A robot hangs under a rail from two trolleys, and each trolley must turn freely under its load in bends. Design the upright pin that joins trolley and robot.

All heights count from the underside of the robot's 8 mm aluminium roof plate, which has an 18 mm bore for the pin. The trolley's bronze bush, 16 mm bore, reaches from 9 to 25 mm. A 51102 thrust bearing, 15 mm bore, lies on the trolley from 25.5 to 34.5 mm, and the pin must hang from its top. A grease cap closes the space at 48 mm. Below the plate 10 mm are free.

The pin carries 400 N downwards. If the trolley hits the end buffer at full speed, take 2 kN sideways at up to 25 mm. The tunnel is damp. The joint must not work loose, and must come apart for service. We need 240 a year.

The load hangs from the thrust bearing's top, so the pin ends in a shoulder at 34.5 mm and an M10 x 1 thread above it. A washer clamped on that shoulder rests on the bearing, and a castle nut can be tightened hard without squeezing the bearing. A 2.5 mm cross hole at 43.5 mm takes the split pin that locks it. The top ends at 47 mm, under the cap.

I turn it from stainless 303, which stands the damp and cuts well. Diameters step down upwards: 18.03 mm pressed into the plate, 15.95 mm running in the bush, 14.98 mm in the bearing. A 26 mm head, 4 mm thick, lies under the plate, so the weight rests on the head and not on the press fit. Two flats, 22 mm apart, hold it while the nut is turned.

The buffer's blow bends the 15.95 mm section: 2000 x 17 / 398 = 85 MPa, well below yield.

The model, in build123d:

```python
"""Swivel pin."""

from build123d import *

LEAD_IN = 0.5
RAIL_Z = 180
BODY_H = 136
PLATE_T = 8
ROOF_Z = BODY_H - PLATE_T
THRUST_Z = -26.5
SWIVEL_BUSH, SWIVEL_SEAT, SWIVEL_HEAD, SWIVEL_FLATS = (16, 22, 16, 28, 3), 18, 26, 22
THRUST_BORE = 15
THRUST_H = 9
CLAMP_T = 2.5
CASTLE_SLOT = 5
SPLIT_PIN_D = 2.5
FAR = (0, 1, 0)
SIDES = (-1, 1)
STANDING, HANGING = (Align.CENTER, Align.CENTER, Align.MIN), (Align.CENTER, Align.CENTER, Align.MAX)


def facing(way, *points):
    """Places on a face whose outward normal is way: the mouths of holes, or the seats of screws."""
    return [Plane(origin=point, z_dir=way).location for point in points]


def disc(d, z0, z1, mode=Mode.ADD):
    with Locations((0, 0, z0)):
        Cylinder(d / 2, z1 - z0, align=STANDING, mode=mode)


def drilled(mouths, d, depth):
    with Locations(*mouths):
        disc(d, -depth, 0, Mode.SUBTRACT)


def nearest(shapes, point):
    return shapes.sort_by_distance(point)[0]


def half_section(*points):
    """The outline of a turned piece from (diameter, z) or (diameter, z, chamfer)."""
    with BuildSketch(Plane.XZ) as section:
        Polygon(*[(p[0] / 2, p[1]) for p in points], align=None)
        for d, z, size in [p for p in points if len(p) == 3]:
            chamfer(nearest(section.vertices(), (d / 2, z, 0)), size)
    return section.sketch


THRUST_UP = RAIL_Z + THRUST_Z - ROOF_Z
SWIVEL_SHOULDER = THRUST_UP + THRUST_H  # the castle nut clamps its washer on this, and leaves the yoke 0.4 of end play, until the 0.4 chamfer in the bush's mouth meets the cone above the plate
SPLIT_PIN_UP = SWIVEL_SHOULDER + CLAMP_T + CASTLE_SLOT + 1.5

tight, running, located = SWIVEL_SEAT + 0.03, SWIVEL_BUSH[0] - 0.05, THRUST_BORE - 0.02
top = SPLIT_PIN_UP + 3.5
with BuildPart() as pin:
    revolve(half_section((0, -4), (SWIVEL_HEAD, -4, LEAD_IN), (SWIVEL_HEAD, 0), (tight, 0), (tight, PLATE_T), (running, PLATE_T + 1), (running, THRUST_UP - 1),
                         (located, THRUST_UP - 0.5), (located, SWIVEL_SHOULDER, LEAD_IN), (10, SWIVEL_SHOULDER), (10, top, 0.7), (0, top)), Axis.Z)  # M10 x 1 at the top
    with Locations(*[(s * (SWIVEL_FLATS + 4) / 2, 0, 0) for s in SIDES]):
        Box(4, SWIVEL_HEAD, 4, align=HANGING, mode=Mode.SUBTRACT)
    drilled(facing(FAR, (0, 5, SPLIT_PIN_UP)), SPLIT_PIN_D, 10)

result = pin.part
```
